Needed, 300 a year: the housing that holds an actuator's screw bearings and carries its motor.

Datum: end face in the end plate, x = 0, motor toward +x; radii from the screw axis.

- End plate: 40 mm bore, 9 mm deep. M3 screws enter 6.5 mm on a 28 mm circle, 60° either side of horizontal. A 3.1 mm hole lies 16.5 mm above the axis.
- Bearing pair: 22 mm outside, x = 2 to 16.
- Retainer: 34.8 mm disc against the bearings at x = 16; its M3 screws use the same circle and angles, reaching back to x = 10.
- Motor adapter: face at x = 48, spigot 35.96 x 10 mm, M3 on a 34 mm square.
- Side keys: from the left, looking toward the motor, at x = 23.75 and 31.75, about 6.25 mm above the axis.
- End keys: 29 mm circle, 30° either side of horizontal.
- Thrust 1,300 N; shaft offset at the motor below 0.1 mm.
- A screw head stands 21.2 mm from the axis near the plate.

Shaft alignment rules this part, so it is turned: the bearing seat and the adapter's pilot are bored in one chucking of 6061-T6. Square, holes and window are milled afterwards.

The barrel is 39.96 mm across and clears the neighbouring screw head. A 2 mm lip with a 19 mm bore stops the outer rings. The 22 mm seat ends at x = 15.2, so the bearings stand 0.8 mm proud and the retainer clamps them, not the housing.

Four M3 threads run right through this 15.2 mm length. Plate screws use one end and retainer screws the other. Each carries 1,300 / 4 = 325 N. Four 4 mm holes between them pass the end keys, and a pressed 3 mm dowel sets the angle.

Beyond the seat is a 35 mm chamber, then a 36 mm pilot 10.5 mm deep. The flange is 42 mm square and 13 mm thick. One side window, 15 x 7 mm, serves both side keys.

The part in CadQuery (millimetres):

```python
"""Housing."""

import math
import cadquery as cq

LEAD_IN = 0.5
MOUTH = 0.25
PITCH = {2: 0.4, 2.5: 0.45, 3: 0.5, 4: 0.7, 5: 0.8}
CORE = {3: 2.5, 4: 3.3, 5: 4.2}
SPARE_PITCHES = 2.5  # a blind hole is drilled this far past its thread
PRESS = 0.02
REAM_STOCK, REAM_ROOM = 0.2, 1  # a reamed hole is drilled this much smaller, and this much deeper


def around(circle, angles):
    """Points (y, z) on a bolt circle about the X axis; the angles start at +Y."""
    return [(circle / 2 * math.cos(math.radians(a)), circle / 2 * math.sin(math.radians(a))) for a in angles]


DOWEL_D = 3
DOWEL_IN = 7
JOURNAL_L = 25
NUT_CIRCLE, NUT_ANGLES = 29, (30, 150, 210, 330)
PLATE_T = 16
PILOT_DEPTH = 9
HOUSING_D, PILOT_PLAY = 40, 0.04
FLANGE_X, FLANGE_T, FLANGE_SQ, FLANGE_D = 42, 13, 42, 57.5
BEARING_D = 22
BEARING_W = 7
BEARING_PROUD = 0.8  # the retainer always stands clear of the housing, so its screws clamp the outer rings at any width tolerance
SHOULDER_D, SHOULDER_L, CHAMBER_D = 19, 2, 35
RETAINER_T = 4
BOLT_CIRCLE, BOLT_ANGLES = 28, (60, 120, 240, 300)  # tapped through: the plate's screws enter one end, the retainer's the other
CLOCK_CIRCLE = 33
CLOCK_ANGLES = (90,)
ACCESS_D = 4  # a straight driver reaches each screw of the ball nut through housing, retainer and plate
SPACER_L = RETAINER_T + 0.5
LOCKNUT_L = 6.5
HOUSING_X = PLATE_T - PILOT_DEPTH
ROUND_L = FLANGE_X - HOUSING_X
HOUSING_L = ROUND_L + FLANGE_T
BEARING_X = HOUSING_X + SHOULDER_L
SEAT_END = SHOULDER_L + 2 * BEARING_W - BEARING_PROUD
RETAINER_X = BEARING_X + 2 * BEARING_W
LOCKNUT_X = RETAINER_X + SPACER_L
HUB_L = 8.5
CLAMP_Z = 6.25
COUPLING_X = BEARING_X + JOURNAL_L + 0.5
WINDOW_W = 7
WINDOW_ENDS = (LOCKNUT_X + LOCKNUT_L / 2 - HOUSING_X, COUPLING_X + HUB_L / 2 - HOUSING_X)
ADAPTER_PITCH = 34
SPIGOT_D, SPIGOT_L = 36, 10  # it guides the motor before the coupling meets the screw
SPIGOT_ROOM = SPIGOT_L + 0.5
ADAPTER_THREAD = 6
ADAPTER_HOLES = [(i * ADAPTER_PITCH / 2, j * ADAPTER_PITCH / 2) for i, j in ((-1, -1), (-1, 1), (1, 1), (1, -1))]


def drilled(d, thread):
    """Depth of the core hole under a blind thread."""
    return round(thread + SPARE_PITCHES * PITCH[d], 1)


r, c = (HOUSING_D - PILOT_PLAY) / 2, LEAD_IN
spigot_x = HOUSING_L - SPIGOT_ROOM

# turned body, its flange cut square
housing = (
    cq.Workplane("XY")
    .polyline([
        (0, SHOULDER_D / 2), (0, r - c), (c, r), (ROUND_L, r), (ROUND_L, FLANGE_D / 2), (HOUSING_L, FLANGE_D / 2),
        (HOUSING_L, SPIGOT_D / 2 + c), (HOUSING_L - c, SPIGOT_D / 2), (spigot_x, SPIGOT_D / 2), (spigot_x - c, CHAMBER_D / 2), (SEAT_END, CHAMBER_D / 2),
        (SEAT_END, BEARING_D / 2 + c), (SEAT_END - c, BEARING_D / 2), (SHOULDER_L, BEARING_D / 2), (SHOULDER_L, SHOULDER_D / 2),
    ])
    .close()
    .revolve(360, (0, 0, 0), (1, 0, 0))
    .intersect(cq.Workplane("XY").box(HOUSING_L, FLANGE_SQ, FLANGE_SQ, centered=(False, True, True)))
)

# screw, access and dowel holes from the plate's end
housing = (
    housing.copyWorkplane(cq.Workplane("YZ"))
    .pushPoints(around(BOLT_CIRCLE, BOLT_ANGLES)).circle(3 / 2).cutBlind(SEAT_END)
    .pushPoints(around(NUT_CIRCLE, NUT_ANGLES)).circle(ACCESS_D / 2).cutBlind(SEAT_END)
    .pushPoints(around(CLOCK_CIRCLE, CLOCK_ANGLES)).circle((DOWEL_D - PRESS) / 2).cutBlind(DOWEL_IN)
    .pushPoints(around(CLOCK_CIRCLE, CLOCK_ANGLES)).circle((DOWEL_D - REAM_STOCK) / 2).cutBlind(DOWEL_IN + REAM_ROOM)
)

# blind threads for the motor adapter
housing = (
    housing.copyWorkplane(cq.Workplane("YZ", origin=(HOUSING_L, 0, 0)))
    .pushPoints(ADAPTER_HOLES).cskHole(3, 3 + 2 * MOUTH, 90, depth=ADAPTER_THREAD)
    .pushPoints(ADAPTER_HOLES).hole(CORE[3], drilled(3, ADAPTER_THREAD))
)

# key window
housing = (
    housing.copyWorkplane(cq.Workplane("XZ"))
    .center(sum(WINDOW_ENDS) / 2, CLAMP_Z)
    .slot2D(WINDOW_ENDS[1] - WINDOW_ENDS[0] + WINDOW_W, WINDOW_W)
    .cutBlind(-FLANGE_SQ)
)

result = housing
```
